Halfway along each side, a lift-off cargo deck stands on a foot that also locks it to the vehicle. The foot is welded under an aluminium deck sill, 30 mm wide with 2.5 mm walls and 378 mm long, and rests on a 90 mm long saddle seat 60 mm below the sill. On the inboard side the saddle has an upright, 20.5 mm from the foot's centre plane.

A 10 mm spring bolt crosses the foot 44 mm above the seat and shoots through that upright. The bolt carries a collar, 24 mm in diameter and 10 mm wide, which has to travel 24 mm inside the foot and stop at both ends. The collar is put in from the side before the bolt. Expect 5 kN downwards over bumps, plus mud and wet. The yearly need is 300.

Strength is sufficient: 5 kN on two 3 mm walls, over the saddle's 90 mm, is about 9 MPa. The top wall bears more, as the sill's walls stand 4.75 mm inside the foot's, middle to middle. With 2.5 kN a side, it bends at 2500 x 4.75 / (90 x 3² / 6) = 88 MPa, against a yield of about 115 MPa beside the weld. The lock sets the section.

The collar needs 24 + 10 = 34 mm between the walls, so a 40 x 60 mm tube with a 3 mm wall fits, and its walls become the bolt's two stops. Its 40 mm width also leaves 0.5 mm to the saddle's upright. The tube is 6061-T6, to weld to the sill.

Left open at both ends, the tube lets the collar in from the side. The cross hole is 10.5 mm through both walls, 16 mm below the top, which leaves 1 mm between the collar and the upper wall. It is drilled after welding, so that distortion doesn't shift it from the saddle. The ends are sawn at 15 degrees, which makes the foot 158 mm long at the top and 190 mm at the base.

CAD program (build123d, mm):

```python
"""Middle foot."""

import math
from build123d import *

X, Y, Z = Vector(1, 0, 0), Vector(0, 1, 0), Vector(0, 0, 1)
BOTH = (-1, 1)
SHEET = 3
DECK_Z = 611
TUBE = 30
TUBE_R = 3
RAIL_WALL = 2
FOOT_W = 40
FOOT_H = 60
MID_FOOT_L = 174
FOOT_TAPER = 15
FOOT = (FOOT_W, FOOT_H, 3, 4)
LOCK_Z = 595
LOCK_HOLE = 10.5


def facing(at, way, x=None):
    """A place whose z points along way."""
    way = Vector(way)
    return Plane(Vector(at), x_dir=x or (X if abs(way.X) < 1e-6 else Z.cross(way)), z_dir=way).location


def drill(d, way, points, depth=2 * SHEET):
    with Locations(*[facing(p, way) for p in points]):
        Hole(d / 2, depth)


def outline(points, r=0, plane=Plane.XY):
    with BuildSketch(plane) as sketch:
        Polygon(*(points if area_normal([Vector(p) for p in points]).Z > 0 else points[::-1]), align=None)
        if r:
            fillet(sketch.vertices(), r)
    return sketch.sketch


def box_tube(length, w=TUBE, h=TUBE, wall=RAIL_WALL, r=TUBE_R, bevels=(0, 0)):
    """Tube along X about its middle; each end leans by its bevel, towards +X at the top."""
    with BuildSketch(Plane.YZ) as section:
        RectangleRounded(w, h, r)
        if r > wall:
            RectangleRounded(w - 2 * wall, h - 2 * wall, r - wall, mode=Mode.SUBTRACT)
        else:
            Rectangle(w - 2 * wall, h - 2 * wall, mode=Mode.SUBTRACT)
    extrude(section.sketch, length / 2 + h, both=True)
    ends = [(s * length / 2 + s * k * h * math.tan(math.radians(b)), s * k * h) for s, b in zip(BOTH, bevels) for k in BOTH]
    extrude(outline(ends, plane=Plane.XZ), w, both=True, mode=Mode.INTERSECT)


def sides_of(ring):
    return list(zip(ring, ring[1:] + ring[:1]))


def area_normal(ring):
    return sum((a.cross(b) for a, b in sides_of(ring)), Vector()).normalized()


with BuildPart() as foot:
    box_tube(MID_FOOT_L, *FOOT, (FOOT_TAPER, -FOOT_TAPER))
    drill(LOCK_HOLE, Y, [(0, 0, LOCK_Z - DECK_Z + FOOT_H / 2)], FOOT_W)

result = foot.part
```
